Floor plate for a 30 kg upright gas burner housing that tilts on a carriage.

Datum: middle of the front edge; x to the right, y backward.
- Outer walls: left at x −229; right at x 229 as far as y 60, then slanting to x 286, y 142, then straight back. Rear edge at y 206.
- In front, reflectors form a throat at x ±90, y 58, and open to lips at x ±205, y 0.
- Wing pivots, M5, at x ±112, y 24. Gas manifold's M6 foot screw at x 204, y 97.
- Two lugs on the carriage, x ±180 to ±188, stand up through you from y 31 to 156. The housing is lowered over them 14 mm further forward, then pushed back.
- A 25 mm square tube lies across you from y 178.5. Hinge ears and a tail that takes the tilting load join you too.
- The burners, 13.3 kW, draw air from the space behind y 117.

Hot, and splashed with fat.

All the weight passes through this plate to the hinge ears and the tail, so it is 3 mm 304. The outline follows the walls and reflectors, which are welded to it, except from x ±94 to ±174, where it steps forward to y 14 to carry the wing pivots. Laser cutting makes the outline and every opening in one go, and nothing needs bending.

The lugs need long openings. While the housing is lowered 14 mm forward, they reach back to y 170. Each opening is 10 mm wide for an 8 mm lug and runs from y 29 to 178.5, where the cross tube begins.

Air comes in through eight slots, 12 x 54 mm, between y 120 and 174. They lie behind the burners' liner and in front of the tube, so the air reaches the injectors and doesn't blow on the flames. Together they open about 4,900 mm². At roughly 0.26 l/s for each kW, 13.3 kW needs 3.5 l/s, or 0.7 m/s through the slots.

The wing pivots have 6.4 mm holes for pressed-in M5 nuts, and the manifold's screw a 6.6 mm hole.

The model, in build123d:

```python
"""Bank sole."""

from math import cos, radians, sin
from build123d import *

THIN = 1.0
CLEAR = {3: 3.4, 4: 4.5, 5: 5.5, 6: 6.6, 8: 9, 12: 13}
CLINCH = {5: (6.4, 8.7, 2), 6: (8.7, 11, 4)}  # hole, body and height of a self-clinching nut
X, Y, Z = Vector(1, 0, 0), Vector(0, 1, 0), Vector(0, 0, 1)


def grid(xs, ys, zs):
    return [Vector(x, y, z) for x in xs for y in ys for z in zs]


def both(v, middle=0):
    return (middle - v, middle + v)


BANK_HALF = 228
BANK_D = 206
SOLE_T = 3
LIP_X = 205
THROAT = 90
PANEL_ANGLE, PANEL_Y, PANEL_W = 35, 60, 100
PANEL_WAY = Vector(sin(radians(PANEL_ANGLE)), cos(radians(PANEL_ANGLE)), 0)
PANEL_OUT = PANEL_WAY.cross(Z)
PANEL_START = Vector(BANK_HALF + THIN, PANEL_Y, 0)
PANEL_END, PANEL_MID = PANEL_START + PANEL_WAY * PANEL_W, PANEL_START + PANEL_WAY * 48
TAP_BACK = 42
TAP_SIDE = 32
TAP_BODY = PANEL_MID - PANEL_OUT * TAP_BACK
MANIFOLD = TAP_BODY - PANEL_WAY * TAP_SIDE
WING_AT = Vector(112, 24, 0)
TILT_Y = 45
LUG_X = 180
LUG_T = 8
BANK_BEAM = 25
BANK_BEAM_Y = 191


def plane_of(axis, start, end):
    """The plane to sketch on for a feature from start to end along an axis: (y, z), (x, z) or (x, y)."""
    return {"x": Plane(X * start, Y, X), "y": Plane(Y * end, X, -Y), "z": Plane(Z * start, X, Z)}[axis]


def outline(points):
    """A closed sketch; a third number rounds that corner."""
    with BuildSketch() as s:
        Polygon(*[tuple(p)[:2] for p in points], align=None)
        for u, v, r in (p for p in points if isinstance(p, tuple) and len(p) == 3):
            fillet(s.vertices().sort_by_distance((u, v, 0))[0], r)
    return s.sketch


def box_corners(u0, u1, v0, v1, r=0):
    return [(u, v, r) if r else (u, v) for u, v in ((u0, v0), (u1, v0), (u1, v1), (u0, v1))]


def prism(axis, start, end, points, mode=Mode.ADD):
    plane = plane_of(axis, start, end)
    extrude(plane * outline(points), end - start, plane.z_dir, mode=mode)


def slot(axis, start, end, a, b, width):
    """A round-ended slot from a to b."""
    a, b, plane = Vector(a), Vector(b), plane_of(axis, start, end)
    with BuildSketch() as s:
        SlotCenterPoint((a + b) / 2, b, width)
    extrude(plane * s.sketch, end - start, plane.z_dir, mode=Mode.SUBTRACT)


def boss(d, points, way, length, mode=Mode.ADD):
    add([Solid.make_cylinder(d / 2, length, Plane(p, z_dir=way)) for p in points], mode=mode)


def drill(d, points, way, depth, blind=False):
    boss(d, points, way, depth, Mode.SUBTRACT)
    if blind:
        add([Solid.make_cone(d / 2, 0, 0.3 * d, Plane(Vector(p) + way * depth, z_dir=way)) for p in points], mode=Mode.SUBTRACT)


def bank_plate(t):
    """The plate's outline, with the holes for the wing pivots' nuts and the manifold's screw."""
    outer, ear = BANK_HALF + THIN, WING_AT.Y - 10
    front = [(THROAT, 56), (THROAT + 4, ear), (WING_AT.X + 62, ear), (LIP_X, 0), (outer, 0)]
    prism("z", 0, t, [*((-x, y) for x, y in front[::-1]), *front, (outer, PANEL_Y), (PANEL_END.X, PANEL_END.Y), (PANEL_END.X, BANK_D), (-outer, BANK_D)])
    drill(CLINCH[5][0], grid(both(WING_AT.X), [WING_AT.Y], [0]), Z, t)
    drill(CLEAR[6], [MANIFOLD], Z, t)


with BuildPart() as p:
    bank_plate(SOLE_T)
    for x in (-LUG_X - LUG_T, LUG_X):
        prism("z", 0, SOLE_T, box_corners(x - 1, x + LUG_T + 1, TILT_Y - 16, BANK_BEAM_Y - BANK_BEAM / 2, 3), Mode.SUBTRACT)
    for x in (*range(-150, -30, 30), *range(60, 180, 30)):  # air for the burners
        slot("z", 0, SOLE_T, (x, 126), (x, 168), 12)

result = p.part
```
